This shaft carries 825 N m, either way, from a hydraulic motor's cardan shaft to an auger hub. Positions are in mm behind the mounting face. We need 8,000 a year.

- Hub: bore 32, from -67 to -9; M8 end screw, tight 10 x 8 x 45 key.
- Seal lips: on 35, from -6 to 4.
- Two 32008 bearings: bore 40, corner radius 1, at 11–30 and 34–53; load centres at 15 and 49. Washer MB 8 and nut KM 8 follow.
- Cardan head: 12 teeth, module 2, 25°, 4.5 thick on the 24 mm pitch circle, tips 29, at 19–41. It enters from behind and tilts 1.9°; its 10 mm nose reaches 8.
- Rubber ring: lip 34 outside, sealing on the rear end at 63.5.

Leakage oil, up to 30 bar and 80 °C, enters through the spline and must reach the first bearing's front. Side load is 10 kN at -40; thrust is 6.9 kN forward, 4 kN rearward.

The cardan head sits under the bearings, so the rear of the shaft is a thin sleeve. At the front load centre it is 40 mm outside and 30.5 mm inside: 10 kN x 55 mm / 4,160 mm³ = 132 MPa in bending, and 825 N m / 8,320 mm³ = 99 MPa in shear. I choose 20MnCr5, carburised for hard teeth and a hard seal land. It is forged, because bar would have to be over 46 mm thick for a collar 5 mm long.

The spline cannot pass through the 32 mm front end. It is broached blind in stages, and a 6 mm groove beyond it takes the chips. A 13 mm hole lets the nose tilt. From there a 2 mm cross hole leads the oil out through the collar, clear of the thin sleeve.

The collar takes rearward thrust, the nut forward thrust. The tab washer's slot stays 17.4 mm from the axis, just outside the rubber lip.

The model, in CadQuery:

```python
"""Output shaft."""

from math import acos, cos, degrees, radians, sin, tan
import cadquery as cq

SHAFT_D, K6, SHAFT_L, SHAFT_OUT, LAND_D = 32, 0.01, 58, 67, 35
KEY_W, KEY_H, KEY_L, KEYWAY_W, KEY_DEPTH, Z_KEY = 10, 8, 45, 9.97, 5, -39.5
END_THREAD = 8
END_CORE = 6.8
END_SINK = 9.5
END_TAPPED, END_DRILLED = 18, 22
STEP_R, COLLAR_R = 0.8, 1.5  # at the roots of the shoulders
Z_SHOULDER = SHAFT_L - SHAFT_OUT
BEARING_BORE = 40
BEARING_W = 19
SPACER_W = 4
COLLAR_D, Z_COLLAR, Z_BEARING, SEAT_D = 46, 6, 11, BEARING_BORE + 0.02  # seat m6
NUT_W = 9
THREAD_RELIEF_D, THREAD_RELIEF_W = 37.7, 3
TAB_T, TAB_SLOT_W, TAB_SLOT_Y = 1.25, 6.5, 17.4
Z_SPACER = Z_BEARING + BEARING_W
Z_NUT = Z_SPACER + SPACER_W + BEARING_W
Z_TAIL = Z_NUT + TAB_T + NUT_W + 0.25
TEETH = 12
MODULE = 2
PRESSURE_ANGLE = 25
SPACE_W = 4.8
MAJOR_D = 29.6
MINOR_D = 25
Z_CARDAN = 8
Z_SPLINE, SPLINE_L, CHIP_W, CLEAR_D, NOSE_HOLE, OIL_HOLE = 19, 23, 6, 30.5, 13, 2  # in the output shaft
Z_NOSE_FLOOR, Z_OIL_HOLE = Z_CARDAN - 0.5, Z_CARDAN + 1
SHAFT_FRONT = [
    (SHAFT_D / 2 - 1.2, -SHAFT_OUT), (SHAFT_D / 2 + K6 / 2, 2 - SHAFT_OUT), (SHAFT_D / 2 + K6 / 2, Z_SHOULDER, STEP_R),
    (LAND_D / 2 - 0.5, Z_SHOULDER), (LAND_D / 2, Z_SHOULDER + 1.2), (LAND_D / 2, Z_COLLAR, COLLAR_R),
    (COLLAR_D / 2, Z_COLLAR)]
SHAFT_REAR = [
    (COLLAR_D / 2, Z_BEARING), (SEAT_D / 2, Z_BEARING, STEP_R), (SEAT_D / 2, Z_NUT - 2),
    (BEARING_BORE / 2, Z_NUT), (BEARING_BORE / 2, Z_TAIL - 1), (BEARING_BORE / 2 - 1, Z_TAIL)]
SHAFT_BORE = [
    (MINOR_D / 2, Z_SPLINE - CHIP_W), (CLEAR_D / 2, Z_SPLINE - CHIP_W), (CLEAR_D / 2, Z_SPLINE), (MINOR_D / 2, Z_SPLINE),
    (MINOR_D / 2, Z_SPLINE + SPLINE_L), (CLEAR_D / 2, Z_SPLINE + SPLINE_L + 2), (CLEAR_D / 2, Z_TAIL)]


def polar(r, angle):
    return r * cos(radians(angle)), r * sin(radians(angle))


def revolved(points):
    return cq.Workplane("XZ").polyline(points).close().revolve(360, (0, 0, 0), (0, 1, 0))


def to_axis(points):
    """A turned contour, closed to the axis."""
    body = revolved([(0, points[0][1]), *((r, z) for r, z, *_ in points), (0, points[-1][1])])
    for r, z, radius in (point for point in points if len(point) == 3):
        body = (
            body.edges("%CIRCLE")
            .filter(lambda e: abs(e.radius() - r) < 1e-3 and abs(e.Center().z - z) < 1e-3)
            .fillet(radius)
        )
    return body


def band(inner_d, outer_d, z0, z1):
    return revolved([(inner_d / 2, z0), (outer_d / 2, z0), (outer_d / 2, z1), (inner_d / 2, z1)])


def point_length(d, angle=140):
    return d / 2 / tan(radians(angle / 2))


def drilled(d, depth, angle=140):
    """A blind hole down from z = 0 that ends in the drill's point."""
    return revolved([(0, 0), (d / 2, 0), (d / 2, -depth), (0, -depth - point_length(d, angle))])


def flank(width, outer_d, inner_d):
    """Three points (radius, half angle) up the flank of a tooth that has this width on the pitch circle."""
    pitch_d, alpha = MODULE * TEETH, radians(PRESSURE_ANGLE)
    points = []
    for d in (inner_d, (inner_d + outer_d) / 2, outer_d):
        local = acos(pitch_d * cos(alpha) / d)
        points.append((d / 2, degrees(width / pitch_d + tan(alpha) - alpha - tan(local) + local)))
    return points


def spline_outline(major_d=MAJOR_D):
    """The splined hole for the cardan head."""
    side, pitch = flank(SPACE_W, major_d, MINOR_D), 360 / TEETH
    outline = cq.Workplane("XY", origin=(0, 0, Z_SPLINE)).moveTo(*polar(MINOR_D / 2, -side[0][1]))
    for middle in range(0, 360, 360 // TEETH):
        rise, fall = ([polar(r, middle + way * a) for r, a in side] for way in (-1, 1))
        outline = (
            outline.threePointArc(rise[1], rise[2])
            .threePointArc(polar(major_d / 2, middle), fall[2])
            .threePointArc(fall[1], fall[0])
            .threePointArc(polar(MINOR_D / 2, middle + pitch / 2), polar(MINOR_D / 2, middle + pitch - side[0][1]))
        )
    return outline.close()


nose_hole = cq.Workplane("XY", origin=(0, 0, Z_NOSE_FLOOR)).circle(NOSE_HOLE / 2).extrude(Z_SPLINE - Z_NOSE_FLOOR)
keyway = (
    cq.Workplane("XZ", origin=(0, SHAFT_D / 2 - KEY_DEPTH, Z_KEY))
    .slot2D(KEY_L - KEY_W + KEYWAY_W, KEYWAY_W, 90)
    .extrude(-KEY_H)
)
tab_slot = (
    cq.Workplane("XZ", origin=(0, TAB_SLOT_Y, Z_TAIL))
    .slot2D(2 * (Z_TAIL - Z_NUT) + TAB_SLOT_W, TAB_SLOT_W, 90)
    .extrude(-KEY_H)
)
oil_hole = cq.Workplane("XZ", origin=(0, 0, Z_OIL_HOLE)).circle(OIL_HOLE / 2).extrude(-COLLAR_D)
end_hole = drilled(END_CORE, END_DRILLED).rotate((0, 0, 0), (1, 0, 0), 180).translate((0, 0, -SHAFT_OUT))

shaft = (
    to_axis(SHAFT_FRONT + SHAFT_REAR)
    .cut(band(THREAD_RELIEF_D, COLLAR_D, Z_NUT - THREAD_RELIEF_W, Z_NUT))
    .cut(to_axis(SHAFT_BORE))
    .cut(nose_hole)
    .cut(spline_outline().extrude(SPLINE_L + 2))
    .cut(keyway)
    .cut(tab_slot)
    .cut(oil_hole)
    .cut(end_hole)
    .faces("<Z")
    .workplane(origin=(0, 0, -SHAFT_OUT))
    .cskHole(END_THREAD, END_SINK, 60, END_TAPPED)
)

result = shaft
```
